Sixty times a year we need the bumper ring that surrounds a small round robot just above the floor. It carries a rubber contact strip that detects a touch.

The datum is the robot's vertical axis, with x aft and y sideways. The strip clips onto an 8 mm thick edge and stands 4.5 mm beyond it; over the strip the robot may measure 450 mm. Caster wheels inside reach a radius of 195.5 mm, and at most x = 181 fore and aft. The tyres stay within a radius of 185 mm at this level.

Three bracket feet rest on top, with M4 screws at x = 115 and 127, y = ±161, and at x = -203, y = ±6. Two range sensors sit at radius 208, 24° either side of the front, each on two M3 screws 37 mm apart. Two more M3 screws go in at radius 211, 47° either side of the front. Beside each drive wheel the ring needs a slot, 12 mm long fore and aft and 8 mm wide, centred at x = 0, y = ±207. A bump may push with 200 N from any side.

The strip fixes the edge at 8 mm, and the casters leave only a narrow band. Acetal suits a bumper: it gives under a knock and springs back, and 8 mm is deep enough to tap M4 directly. The ring is laser-cut from sheet, then drilled and tapped.

The outside is 436 mm, which makes 445 mm over the strip. The 396 mm bore leaves about 2.5 mm to the casters at their widest reach. Fore and aft the casters come no further than x = 181, so the opening ends in flats at 186. That widens the band from 20 to 32 mm and gives the front bracket room for its screws.

Beside the rear casters, two pads grow inward to y = 146, under the side brackets' feet. Tapped M3 holes take the sensors. A slot beside each wheel and two further M3 holes complete it.

The model, in FreeCAD:

```python
"""Floor ring."""

import math
import FreeCAD as App
import Part
from FreeCAD import Vector

BASE_X0 = -100
BASE_W = 174
BASE_T = 3
NOSE_X = BASE_X0 - 2 * BASE_T
RING_D = 436
RING_BORE = 396
RING_T = 8
RING_END, RING_PAD = 186, (100, 142, 146)  # flats fore and aft; x0, x1 and y of the pads under the brackets
BRACKET_X = 121
BRACKET_PITCH = 12
FOOT_SCREW = 13
SIDE_REACH, NOSE_REACH = 61, 84
RANGE_R, RANGE_ANGLE, RANGE_PITCH = 208, 24, 37
RING_SLOT, RING_SLOT_R, RING_SCREW = (12, 8), 207, (211, 133)  # a slot beside each wheel; radius and angle of a screw ahead of it
SIDES = (-1, 1)


def polar(r, angle, at=(0, 0)):
    return at[0] + r * math.cos(math.radians(angle)), at[1] + r * math.sin(math.radians(angle))


def rounded_box(x, y, length, width, r):
    """A block of the ring's thickness, centred on x, y, with rounded upright edges."""
    box = Part.makeBox(length, width, RING_T, Vector(x - length / 2, y - width / 2, 0))
    return box.makeFillet(r, [e for e in box.Edges if e.BoundBox.ZLength > RING_T / 2])


def bore(shape, points, into, d, depth):
    """Round holes that start at the points and run the way 'into'."""
    return shape.cut([Part.makeCylinder(d / 2, depth, Vector(*p), Vector(*into)) for p in points])


RING_M4 = [*[(BRACKET_X + a * BRACKET_PITCH / 2, s * (BASE_W / 2 + SIDE_REACH + FOOT_SCREW)) for s in SIDES for a in SIDES],
           *[(NOSE_X - NOSE_REACH - FOOT_SCREW, s * BRACKET_PITCH / 2) for s in SIDES]]
RANGE_ANGLES = [180 - s * RANGE_ANGLE for s in SIDES]
RANGE_SCREWS = [polar(RANGE_PITCH / 2, a + 90 * s, polar(RANGE_R, a)) for a in RANGE_ANGLES for s in SIDES]
RING_SCREWS = [polar(RING_SCREW[0], s * RING_SCREW[1]) for s in SIDES]
RING_M3 = RANGE_SCREWS + RING_SCREWS

x0, x1, y = RING_PAD
opening = Part.makeCylinder(RING_BORE / 2, RING_T)
opening = opening.common(Part.makeBox(2 * RING_END, RING_D, RING_T, Vector(-RING_END, -RING_D / 2, 0)))
opening = opening.cut([rounded_box((x0 + x1) / 2, s * (y + 20), x1 - x0, 40, 6) for s in SIDES])
slots = [rounded_box(0, s * RING_SLOT_R, *RING_SLOT, 1) for s in SIDES]

ring = Part.makeCylinder(RING_D / 2, RING_T)
ring = ring.cut([opening, *slots])
ring = bore(ring, [(*p, 0) for p in RING_M4], (0, 0, 1), 4, RING_T)
ring = bore(ring, [(*p, 0) for p in RING_M3], (0, 0, 1), 3, RING_T)

result = ring
Part.show(result)
```
